We need the shelf that carries the hydraulic power unit in a small radio-controlled loader. Hull coordinates: x forward, y left, z = 0 at the shelf's top.

The oil tank stands on it with a flat sole, from x = -106 to -63 and 59 wide. Two feet, 3 thick, reach forward from the tank; each takes an M2.5 x 6 cap screw from above, at x = -53.5, y = ±25.5. Between the feet a pump is bolted to the tank's front: 31 wide, from x = -63 to -46.5, and its underside hangs 0.3 below z = 0.

The hull's two side plates, 1.2 thick with inner faces 65.6 apart, are the only support; they may be slotted near x = -65. The whole unit weighs about 0.5 kg and gets jolted when the loader hits kerbs. Oil may drip on it. 300 a year.

The shelf has to bridge 65.6 mm between the side plates, take two screws and let the pump hang through. A flat laser-cut plate of DC01 does all three, without a bend.

I make it 3.42 mm thick so that the M2.5 threads can be tapped straight into it: the screws reach 3 mm past the tank's feet, and no nuts have to be held underneath.

The plate runs from x = -90 to -49, which puts 27 mm of it under the tank. A notch 39 mm wide, open to the front, leaves 4 mm at each side of the pump and starts at x = -64, 1 mm behind the tank's front face. The pump's rear face lies in the plane of that front face and hangs 0.3 mm below the plate's top: if the notch started there too and were cut 0.1 mm short, the pump would sit on its edge and lift the tank. Behind the notch, 26 mm of plate still lie under the tank. What remains beside it are two arms that carry the screws.

One 5 mm tab at each side enters a slot in the side plate and ends flush with its outer face. It sets height and position for welding, but not the slope: in slots cut 0.2 mm larger the plate can tip by 2.3°, which is 1 mm at its rear edge, so it is clamped level before it is tacked. The plate is painted.

The part in FreeCAD (millimetres):

```python
"""Tank tray."""

import FreeCAD as App
import Part
from FreeCAD import Vector

WALL = 1.21
HEAVY = 3.42
TAB = 5  # a welded sheet finds its place by tabs of this length
HULL = 34
INSIDE = HULL - WALL
TANK_TRAY_TAB = -65
TANK_X = (-106, -63)
TANK_FEET = [(-53.5, -25.5), (-53.5, 25.5)]
PUMP_W = 31


def holes(d, *at):
    return [Part.makeCylinder(d / 2, HEAVY, Vector(x, y, -HEAVY)) for x, y in at]


def panel(x, y, r=0):
    """Makes the plate between two x and two y."""
    plate = Part.makeBox(x[1] - x[0], y[1] - y[0], HEAVY, Vector(x[0], y[0], -HEAVY))
    if r:
        upright = [e for e in plate.Edges if e.BoundBox.ZLength > HEAVY / 2]
        plate = plate.makeFillet(r, upright)
    return plate


def span(half):
    return -half, half


tray = panel((-90, -49), span(INSIDE))
tray = tray.fuse(panel((TANK_TRAY_TAB - TAB / 2, TANK_TRAY_TAB + TAB / 2), span(HULL))).removeSplitter()
tray = tray.cut(panel((TANK_X[1] - 1, -45), span(PUMP_W / 2 + 4), 1))  # room for the pump, also behind its rear face
tray = tray.cut(holes(2.5, *TANK_FEET))

result = tray.removeSplitter()
Part.show(result)
```
